This is the side of a welded box column that faces the work and carries one end of a 6 m cross-beam.

Datum: the middle of the column's foot plate, top face. The column is 650 mm deep along the tracks, and its cap starts 2265 mm up. The front and rear walls butt against this side. Cross plates meet it at 405 and 1855 mm. On the left column it also holds a welded shelf with a 9 kg torch cleaner, 405 mm up.

A stub of 300 × 400 mm tube with a 12 mm wall is welded on, centred 2055 mm up, 400 mm upright. It brings about 10 kN down and 8 kN·m of bending. Cables and hoses, a bundle about 110 mm across, pass from the column into the stub, whose end flange has a 150 mm hole on the same axis. Four level ribs, 10 mm thick, tie that flange to this side, two on each flank of the tube, 1955 and 2155 mm up. Each is welded to this side over 100 mm.

Unheated hall, 24 a year.

The beam's bending reaches this wall as a pull at the top of the stub and a push at its bottom: 8 kN·m / 0.4 m = 20 kN each. Neither lands on bare plate. The upper cross plate starts level with the stub's underside, and the cap lies 10 mm above its top.

With that backing, 10 mm S355 plate is enough. It is 650 × 2265 mm, the full depth and height of the column, so the front and rear walls butt against its inner face and the long seams are simple corner welds.

The cable hole is 150 mm, to match the flange, and is centred 2055 mm up. It lies well inside the tube's 276 × 376 mm opening, so the stub's weld runs on whole plate all round. Laser cutting makes outline and hole in one go. The outline's edges are broken 0.3 mm for the paint. The laser leaves the hole's two rims sharp, and cables and hoses can come to lie on them: both rims are rounded to 1 mm by hand before the column is welded up.

CAD program (build123d, mm):

```python
"""Inner side, drawn lying flat: x runs along the tracks, y up from the foot plate's top face, and z through the plate."""

import math
from types import SimpleNamespace as Sizes
from build123d import *

GROUND = 0.5  # what is ground off the seats of guides and arms, on a weldment after it is stress-relieved and straightened
EDGE_BREAK = 0.3  # before coating, small cut pieces are tumbled and the others' edges are broken by hand; it is drawn on the larger plates and covers


def row(pitch, count):
    return [pitch * (k - (count - 1) / 2) for k in range(count)]


def grid(xs, ys):
    return [(x, y) for x in xs for y in ys]


def corners(across, along):
    return grid(row(across, 2), row(along, 2))


SOLE_T = 20
BED_T = 20
SEAT_T = 40 - GROUND
BED_TOP = SOLE_T + BED_T
SEAT_TOP = BED_TOP + SEAT_T
TRACK_RAIL = Sizes(w=45, h=38, length=4665, screw=12, sink=17, holes=row(420, 12), block_w=86, block_l=139, top=60, gap=9.5, block_screw=10, block_holes=corners(60, 60), thread=17)
PAD_T = 21
PAD_Z = SEAT_TOP + TRACK_RAIL.top
KEEL_Z = PAD_Z + PAD_T - GROUND
KEEL_T = 20
FLANGE_T = 25
MEMBER_H = 370
PLATE = 10
MEMBER_Z = KEEL_Z + KEEL_T
MEMBER_TOP = MEMBER_Z + MEMBER_H
SADDLE_T = 20
SADDLE_TOP = MEMBER_TOP + SADDLE_T
COLUMN_D = 650
COLUMN_TOP = 2870
COLUMN_Z = SADDLE_TOP + FLANGE_T
COLUMN_H = COLUMN_TOP - PLATE - COLUMN_Z
SLOT_W = 210
SLOT_L = 930
SLOT_Z = 1590
SLOT_Y = -50
CABLE_WAY = 150
WAY_EDGE = 1  # both rims of the cable hole are rounded by hand, as cables and hoses can lie on them
BEAM = Sizes(w=300, h=400, wall=12, r=24, length=6000, z=2650)


def oblong(width, height, at=(0, 0), on=Plane.XY, radius=0):
    with BuildSketch(on) as sketch:
        with Locations(at):
            RectangleRounded(width, height, radius) if radius else Rectangle(width, height)
    return sketch.sketch


def between(xs, ys, on=Plane.XY, radius=0):
    return oblong(xs[1] - xs[0], ys[1] - ys[0], (sum(xs) / 2, sum(ys) / 2), on, radius)


def discs(d, points=((0, 0),), on=Plane.XY):
    with BuildSketch(on) as sketch:
        with Locations(*points):
            Circle(d / 2)
    return sketch.sketch


def raise_by(sketch, on, height, mode=Mode.ADD, taper=0):
    extrude(sketch, amount=abs(height), dir=on.z_dir * math.copysign(1, height), mode=mode, taper=taper)


def pad(sketch, height, on=Plane.XY, taper=0):
    raise_by(sketch, on, height, taper=taper)


def pocket(sketch, depth, on=Plane.XY):
    raise_by(sketch, on, -depth, Mode.SUBTRACT)


def pierce(sketch, reach=60):
    extrude(sketch, amount=reach, both=True, mode=Mode.SUBTRACT)


def holes(d, points=((0, 0),), on=Plane.XY, depth=None):
    """Holes into a face, or through the plate that lies on it."""
    pocket(discs(d, points, on), depth, on) if depth else pierce(discs(d, points, on))


def break_rim(part, roots=()):
    """Breaks both edges of a plate's outline, but not the roots of its steps."""
    cut = [e for wall in part.faces() if wall.bounding_box().size.Z > 2 * GROUND for e in wall.edges()]
    chamfer([e for face in part.faces().filter_by(Plane.XY) for e in face.outer_wire().edges() if e in cut and e not in roots], EDGE_BREAK)


opening = "way"

with BuildPart() as part:
    pad(between((-COLUMN_D / 2, COLUMN_D / 2), (0, COLUMN_H)), PLATE)
    if opening == "slot":
        pierce(oblong(SLOT_W, SLOT_L, (SLOT_Y, SLOT_Z - COLUMN_Z), radius=80))
    if opening == "way":
        holes(CABLE_WAY, [(0, BEAM.z - COLUMN_Z)])
        fillet(part.edges().filter_by(GeomType.CIRCLE), WAY_EDGE)
    break_rim(part)

result = part.part
```
